I need the hollow shaft that links motor, brake and gear in a robot joint. It turns at up to 3,600 rpm with 0.85 N m, 2.5 at peak; the brake holds 0.8 N m.

Along the axis, from the joint's output face:
- 21.5 to 34.5: gear cam, bore Ø21 H6, with four M2 screws on Ø25.5 that reach 3 mm past it; its first 3 mm hold a seal
- 35 to 39: lip seal for Ø30
- 40 to 44: ball bearing 25 × 32
- 44 to 60.5: motor rotor, bore Ø24.5, bonded
- 65 to 69: ball bearing 20 × 27
- 71 to 82: brake hub, bore Ø19.5 with two flats 18.55 apart, must slide off
- 82 to 86: encoder ring, bore Ø18 H6

A standing Ø15 tube runs through the middle. The cam has no coupling and must run true to the gear within 0.02 mm. We make 3,000 a year.

Run-out matters more than strength here, because every error in the shaft goes straight into the gear. The cam's pilot, Ø21.005, and both bearing seats, Ø25.005 and Ø20.005, are ground in one holding, so they share one axis.

I turn the shaft from 42CrMo4 and harden the Ø29.98 nose, where the seal lip runs. The nose's face stops the cam and holds the four M2 threads. They are 3.7 mm deep in a nose 5 mm long, so they stay blind and no grease passes.

From the nose the diameters only fall, so front bearing, rotor, rear bearing, brake hub and encoder ring all go on from the same end. Two milled flats, 18.5 mm apart, drive the brake hub and let it slide off for repair.

The Ø16 bore leaves 0.5 mm round the standing tube. At the tip the wall is 1 mm, which carries only the encoder ring.

CAD program (CadQuery, mm):

```python
"""Large motor shaft."""

import cadquery as cq

LEAD = 0.4  # lead-in chamfer
SLIDE = 0.02
BOND = 0.05
RETAIN = 0.02
K5 = 0.005
PITCH = {2: 0.4}
CAM_IN = 0.5
CAM_THREAD = 3.7
SEAL_W = 4
BEARING_W = 4
TUBE_SEAL_W = 3
PLATE_WEB = 6
CARRIER_BACK = 5.5
WINDING = 3.5

# Heights run along the axis from the joint's output face toward the encoder ring.
gear_top = 35
tube = 15
nose_d = 30
cam_bore = 21  # the gear's maker allows 23 at most in this joint
cam_h = 13
front_bore = 25
rear_bore = 20
hub = 19.5
stator_long = 22
brake_h = 13

shaft_bore = tube + 1
cam_circle, hub_flats, shaft_tip = (nose_d + cam_bore) / 2, hub - 1, shaft_bore + 2
cam_top = gear_top - CAM_IN
cam_z = cam_top - cam_h
shaft_foot = cam_z + TUBE_SEAL_W
front_z = gear_top + SEAL_W + 1
stator_z = gear_top + PLATE_WEB + 1
stack_top = stator_z + stator_long - WINDING
rear_z = stator_z + stator_long + 1
back = rear_z + CARRIER_BACK
hub_z, brake_top = back + 0.5, back + brake_h
tip_z, shaft_end = brake_top - 1.5, brake_top + 2.5


def chamfered(profile):
    """Corners (diameter, z) or (diameter, z, chamfer) as plain (radius, z) points."""
    corners, points = [cq.Vector(p[0] / 2, p[1]) for p in profile], []
    for k, (p, c) in enumerate(zip(profile, corners)):
        beside = corners[k - 1], corners[(k + 1) % len(corners)]
        points += [c + (n - c).normalized() * p[2] for n in beside] if len(p) > 2 else [c]
    return [(p.x, p.y) for p in points]


# Cam's pilot, hardened nose under the seal, front bearing, rotor, rear bearing, brake hub, encoder ring.
# Pilot and bearing seats are ground to k5 in one holding.
pilot, nose, front, rear, tip = cam_bore + K5, nose_d - SLIDE, front_bore + K5, rear_bore + K5, shaft_tip - RETAIN
rotor, collar, shoulder = front_bore - 0.5 - BOND, front_bore + 2, rear_bore + 1.6
shaft_profile = [
    (shaft_bore, shaft_foot, 0.3), (pilot, shaft_foot, LEAD), (pilot, cam_top), (nose, cam_top, LEAD),
    (nose, front_z - 0.5, LEAD), (collar, front_z - 0.5), (collar, front_z), (front, front_z),
    (front, front_z + BEARING_W - 0.6), (rotor, front_z + BEARING_W - 0.1), (rotor, stack_top),
    (shoulder, stack_top + 2), (shoulder, rear_z), (rear, rear_z),
    (rear, hub_z), (hub - BOND, hub_z), (hub - BOND, tip_z, 0.2), (tip, tip_z), (tip, shaft_end, 0.3), (shaft_bore, shaft_end),
]

shaft = cq.Workplane("XZ").polyline(chamfered(shaft_profile)).close().revolve(360, (0, 0), (0, 1))

# flats that drive the brake's hub
flat_x = (hub_flats + 2) / 2
flats = (
    cq.Workplane("XY", origin=(0, 0, hub_z))
    .pushPoints([(flat_x, 0), (-flat_x, 0)])
    .rect(2, hub)
    .extrude(tip_z - hub_z)
)

cam_screws = cq.Workplane("XY", origin=(0, 0, cam_top)).polarArray(cam_circle / 2, 45, 360, 4)
threads = cam_screws.circle(2 / 2).extrude(CAM_THREAD, combine=False)
tap_drills = cam_screws.circle((2 - PITCH[2]) / 2).extrude(CAM_THREAD + 1.6 * PITCH[2], combine=False)

result = shaft.cut(flats).cut(threads).cut(tap_drills)
```
